Heat from three dual motor transistors (a half bridge in each package) has to cross to an aluminium cover in an indoor servo joint, 1,500 of which are built a year. The transistors are 3.3 mm square and stand in a straight row at a pitch of 4.8 mm; taking their tops as datum, the cover's face lies nominally 1.15 mm above, in a shallow recess 6 mm wide and 16 long with round ends. The gap varies with the parts' tolerances, the pad must not press hard on the solder joints, and it has to stay in the cover by itself while the cover is put on.

A rigid spacer would either leave an air gap or push on the solder, so I use a soft, filled silicone sheet that takes up the tolerance. At 1.5 mm thick it is squeezed to 1.15, about 23%, which keeps it in contact if the gap comes out a little wide. Its own tack holds it in the cover during assembly.

The row of transistors is 2 × 4.8 + 3.3 = 12.9 mm long. One pad of 4 × 13.5 mm covers all three with about 0.3 mm to spare on every side, and is easier to place than three small ones. Squeezed, it spreads to about 70 mm², which the recess has room for. A steel-rule die cuts it from sheet, and 0.5 mm corner radii suit the bent rule.

CAD program (OpenSCAD, mm):

```openscad
// Thermal pad.

$fn = 96;

pad_w = 4;
pad_l = 13.5;
pad_r = 0.5;
pad_t = 1.5;

linear_extrude(pad_t)
    offset(r = pad_r)
        square([pad_w - 2 * pad_r, pad_l - 2 * pad_r], center = true);
```
